A chest of drawers hangs its five drawers between two of these upright boards. Datum: mid-height, front edge, outer face; h up, y back, z inward; mm.

- Outside 1,064 × 483; one shape for both hands.
- Top and bottom boards meet it at corners showing no board edge, on four 6 × 25 dowels each, crossing at z 14, y 60.5, 188.5, 316.5 and 444.5.
- Drawer fronts: clear beyond z 12 as far as y 40.
- Slides mount on plane z 18 at h 0, ±207.5, ±415; 4 mm screws at y 77, 237 and 397 enter 14.8.
- Two stretchers, 18 high and 50 deep, centred at h ±103.75, enter from the front; front edge y 40, ends at z 13.
- Back panel from y 465, edge at z 6.5; 3 mm screws enter 17 at z 12, h 0, ±150, ±300, ±450.
- Worst slide load: 170 N down plus 86 N·m about its middle screw.
- 3,000 a year, painted.

The slide plane and the flat outer face fix the thickness at 18 mm. The screws need it: they enter 14.8 mm, and their 15.3 mm pilots leave 2.7 mm under the outer face. With a child on an open drawer, the front screw takes about 170/3 + 86,000/320 = 325 N in shear.

MDF is flat, paints well and machines the same in every direction. The ends are mitred on a tilted saw. A router then cuts a front rebate that leaves a 12 mm edge, and a rear one for the back panel.

Each stretcher housing is 5 mm deep and 18.2 mm high, which leaves 0.2 mm for glue. It opens into the front rebate, so the stretcher slides in after the corners are closed. Its rear end is left round by the cutter, beyond the stretcher's square corner.

Every pattern is symmetrical about mid-height, so one board turned over serves left and right.

The part in OpenSCAD (millimetres):

```openscad
// Side.

$fn = 96;

DEPTH = 483;
HEIGHT = 1064;
RIM = 12;
OUTER_R = 1.5;  // eased edges: round the case,
EDGE_R = 1;  // and round the drawers
SEAM = 0.6;  // each half of the vee at a mitre
BOARD = 18;
FIT = 0.2;  // room for glue in a housing
BACK_T = BOARD;
BACK_REBATE = 12;
BACK_Y = DEPTH - BACK_T;
// two stretchers, housed in the sides behind the fronts, keep the slides parallel
STRETCHER_W = 50;
HOUSING_D = 5;
DRAWERS = 5;
GAP = 2.5;
PITCH = (HEIGHT - 2 * RIM - GAP) / DRAWERS;
RECESS = 20;
SETBACK = 2;  // from a shut front to the step in the case
BOX_Y = RECESS + BOARD;
STEP_Y = BOX_Y + SETBACK;
SLIDE_T = 1.2;
SLIDE_CX = [37, 197, 357];
DOWEL_D = 6;
DOWEL_BORE = 13;
MITRE_DOWEL_IN = 14;  // from the outer face
PILOT = 2.8;
CASE_SCREW_L = 16;
BACK_SCREW_L = 35;
BACK_PILOT = 2;
BACK_SCREW_IN = BOARD - BACK_REBATE / 2;  // from the outer face
TIP_ROOM = 0.5;  // under a screw in a blind hole
eps = 0.01;

function row(count, pitch, middle = 0) =
    [for (k = [0 : count - 1]) middle + (k - (count - 1) / 2) * pitch];

function arc(centre, r, from, to) =
    let (n = ceil($fn * abs(to - from) / 360))
    [for (k = [0 : n]) let (a = from + (to - from) * k / n) centre + r * [cos(a), sin(a)]];

LEVELS = row(DRAWERS, PITCH);
SIDE_SCREWS = row(7, 150);
SLIDE_PILOTS = [for (level = LEVELS, back = SLIDE_CX) [level, STEP_Y + back]];
HOUSINGS = row(2, PITCH);
SLIDE_PILOT_DEPTH = CASE_SCREW_L - SLIDE_T + TIP_ROOM;
BACK_PILOT_DEPTH = BACK_SCREW_L - BACK_T + TIP_ROOM;

module mitre_bores(length) {
    for (y = row(4, 128, (STEP_Y + BACK_Y) / 2))
        translate([length / 2 - MITRE_DOWEL_IN, y, MITRE_DOWEL_IN])
            rotate([0, 45, 0])
                translate([0, 0, -DOWEL_BORE])
                    cylinder(d = DOWEL_D, h = DOWEL_BORE + eps);
}

module back_pilots(screws) {
    for (x = screws)
        translate([x, BACK_Y + eps, BACK_SCREW_IN])
            rotate([90, 0, 0])
                cylinder(d = BACK_PILOT, h = BACK_PILOT_DEPTH + eps);
}

// All that lies beyond the mitre across the end of a board.
module beyond(length) {
    // the mitre, with the eased outer edge
    translate([0, DEPTH + eps, 0])
        rotate([90, 0, 0])
            linear_extrude(DEPTH + 2 * eps)
                polygon(concat(
                    [[length / 2 - OUTER_R, -eps]],
                    arc([length / 2 - OUTER_R, OUTER_R], OUTER_R, 270, 315),
                    [
                        [length / 2 - BOARD - eps, BOARD + eps],
                        [length / 2 + eps, BOARD + eps],
                        [length / 2 + eps, -eps]
                    ]
                ));
    // half of the vee along its front edge
    translate([length / 2, 0, 0])
        rotate([0, 45, 0])
            rotate([90, 0, 90])
                linear_extrude(4 * BOARD, center = true)
                    polygon([[-eps, -SEAM - eps], [SEAM + eps, eps], [-eps, eps]]);
}

// Section from front to back.
module section() {
    polygon(concat(
        arc([OUTER_R, OUTER_R], OUTER_R, 180, 270),
        arc([DEPTH - OUTER_R, OUTER_R], OUTER_R, 270, 360),
        // rebate for the back
        [
            [DEPTH, BOARD - BACK_REBATE],
            [BACK_Y, BOARD - BACK_REBATE],
            [BACK_Y, BOARD]
        ],
        // the front rebate leaves the thin rim
        [[STEP_Y, BOARD], [STEP_Y, RIM]],
        arc([EDGE_R, RIM - EDGE_R], EDGE_R, 90, 180)
    ));
}

// A mitred board, its outer face on z = 0 and its front edge on y = 0.
module case_panel(length, screws) {
    difference() {
        rotate([90, 0, 90])
            linear_extrude(length, center = true)
                section();
        for (m = [0, 1])
            mirror([m, 0, 0]) {
                beyond(length);
                mitre_bores(length);
            }
        back_pilots(screws);
    }
}

module slide_pilots() {
    for (p = SLIDE_PILOTS)
        translate([p[0], p[1], BOARD - SLIDE_PILOT_DEPTH])
            cylinder(d = PILOT, h = SLIDE_PILOT_DEPTH + eps);
}

module housings() {
    for (x = HOUSINGS)
        translate([x, STEP_Y, BOARD - HOUSING_D])  // open to the front rebate
            linear_extrude(HOUSING_D + eps)
                hull()
                    for (y = [-STRETCHER_W, STRETCHER_W])
                        translate([0, y])
                            circle(d = BOARD + FIT);
}

module side() {
    difference() {
        case_panel(HEIGHT, SIDE_SCREWS);
        slide_pilots();
        housings();
    }
}

side();
```
